- Closes the rear of a small air cylinder, which is then bolted against a flat hub.
- Datum: the joint between cylinder and hub; forward is into the cylinder.
- Cylinder: 26 mm mouth with a 0.8 mm lead-in chamfer. A 2.4 mm air port opens into its side, centred 5 mm forward.
- Hub: a round recess 28 mm across and 2.1 mm deep faces the mouth. Hub and cylinder must touch each other.
- Piston: comes back to 6.5 mm from the datum, and to 6.25 if the gripper's pads are worn.
- 8 bar, so 425 N toward the hub. Dry air.
- It should come out without tools once the hub is off.
- Yearly need: 40.

The pressure pushes the cap onto the hub, so the hub can hold it and no screws or ring are needed. A flange 2 mm thick and 27.96 mm across lies in the recess, 0.1 mm shallower than it. Cylinder and hub therefore meet metal to metal, and the cap floats by that 0.1 mm.

It is turned from 6061 in one chucking, then faced on the back. With its back supported by the hub, the 425 N only squeezes it.

The plug is 25.96 mm across and 3.7 long, which ends it 0.1 mm before the air port. Its O-ring groove is 2 mm wide and starts where the mouth's chamfer ends, or 0.1 mm sooner once the air has pushed the cap back. The ring touches the mouth further in, so it still has a full bore to seal on.

A 14 mm boss goes on to 6 mm, still clear of the piston at its furthest. It takes up 0.35 cm³ of dead air and leaves a 6 mm wide ring open in front of the port.

The part in CadQuery (millimetres):

```python
"""Cylinder cap. Z runs forward from the back of the flange, so the joint between cylinder and hub is at z = 2."""

import cadquery as cq

LEAD_IN = 0.5
SLIP = 0.04  # pilots and running fits, off the shaft
GLAND = 1.25
GROOVE_W = 2
MOUTH_D = 26
MOUTH_LEAD = 0.8
END_CAP_D, END_CAP_T, END_CAP_PLUG, END_CAP_BOSS_D, END_CAP_L = 28, 2, 3.7, 14, 8


def groove(inner, outer, z, width):
    """A ring groove, centred on z."""
    return (
        cq.Workplane("XY", origin=(0, 0, z - width / 2))
        .circle(outer / 2)
        .circle(inner / 2)
        .extrude(width)
    )


CAP_SEAL_Z = END_CAP_T + MOUTH_LEAD + GROOVE_W / 2

# flange
cap = (
    cq.Workplane("XY")
    .circle((END_CAP_D - SLIP) / 2)
    .extrude(END_CAP_T)
    .faces("<Z")
    .edges()
    .chamfer(LEAD_IN)
)

# plug
cap = (
    cap.faces(">Z")
    .workplane(origin=(0, 0, 0))
    .circle((MOUTH_D - SLIP) / 2)
    .extrude(END_CAP_PLUG)
    .faces(">Z")
    .edges()
    .chamfer(0.4)
)

# boss
cap = (
    cap.faces(">Z")
    .workplane(origin=(0, 0, 0))
    .circle(END_CAP_BOSS_D / 2)
    .extrude(END_CAP_L - END_CAP_T - END_CAP_PLUG)
    .faces(">Z")
    .edges()
    .chamfer(0.3)
)

cap = cap.cut(groove(MOUTH_D - 2 * GLAND, MOUTH_D, CAP_SEAL_Z, GROOVE_W))

result = cap
```
